Opening the inner door of a transfer chamber must draw out the tray behind it by at least 100 mm, through one link between a pin on the door and a pin on the tray; 200 a year. In plan from the hinge axis, the door pin lies 104 mm across and 8 mm towards the chamber when shut, and 8 mm across and 104 mm into the workspace at 90°, while the tray pin slides straight, always 104 mm across, and then meets its stop 60.5 mm into the chamber. Both pins are 5 mm thick, the link runs in 2.5 mm high slots, of which the door's is closed 8 mm behind its pin and the tray's is 28 mm wide, and 30 N on the handle, 254 mm from the hinge, can pull or push the link with 128 N if the tray is blocked.

The open position fixes the length. There the pins are 104 + 60.5 = 164.5 mm apart one way and 104 - 8 = 96 mm the other, so the hole centres are √(164.5² + 96²) = 190.5 mm apart. With the door shut, the tray pin then stands 198.5 mm into the chamber, which gives 138 mm of travel.

A strip 12 x 2 mm buckles at π² × 200,000 × 8 / 190.5² = 435 N, over three times the load. At 1 mm thick it would give way at 54 N. In tension the section beside a hole sees only 128 / (6.8 × 2) = 9 MPa.

The 2 mm thickness leaves 0.5 mm of play in the slots. Rounded ends of 6 mm radius swing 2 mm clear of the closed end of the door's slot. Holes of 5.2 mm let the pins turn freely.

304 stainless steel needs no coating; it is laser cut and tumbled.

CAD program (FreeCAD, mm):

```python
"""Link, centred on the origin with its holes along X.

HINGE_X, HINGE_Y, LINK_Y and PIN_OUT are measured from the chamber's front corner next to the workspace, not from the hinge axis.
"""

import FreeCAD as App
import Part
from FreeCAD import Vector
from math import hypot

CORE = 20
LIP = 12
DOOR_T = 12
FACE = CORE + LIP
THICK = 5
SPONGE_SET = 2
CH_D = 260
JAMB_FACE = -(2 * SPONGE_SET + THICK + DOOR_T)
GAP = 3
DOOR_HINGE_KNUCKLE = 8
CARRIER_T = 12
CRANK_OUT = 8
LINK_OFF = 30
LINK_W = 12
LINK_T = 2
PIN_D = 5
HINGE_X, HINGE_Y = JAMB_FACE - GAP / 2, CH_D + DOOR_HINGE_KNUCKLE / 2
LINK_Y = CH_D / 2 + LINK_OFF
PIN_OUT = FACE + CARRIER_T / 2  # the tray pin at its stop, when the door stands square
LINK_OPEN = (PIN_OUT - HINGE_X + HINGE_Y - LINK_Y, HINGE_Y - CRANK_OUT - LINK_Y)
LINK_L = hypot(*LINK_OPEN)

x, r, z = LINK_L / 2, LINK_W / 2, -LINK_T / 2
outline = Part.Wire([
    Part.LineSegment(Vector(-x, -r, z), Vector(x, -r, z)).toShape(),
    Part.Arc(Vector(x, -r, z), Vector(x + r, 0, z), Vector(x, r, z)).toShape(),
    Part.LineSegment(Vector(x, r, z), Vector(-x, r, z)).toShape(),
    Part.Arc(Vector(-x, r, z), Vector(-x - r, 0, z), Vector(-x, -r, z)).toShape(),
])
link = Part.Face(outline).extrude(Vector(0, 0, LINK_T))
holes = [Part.makeCylinder(PIN_D / 2 + 0.1, LINK_T + 2, Vector(px, 0, z - 1)) for px in (-x, x)]

result = link.cut(holes)
Part.show(result)
```
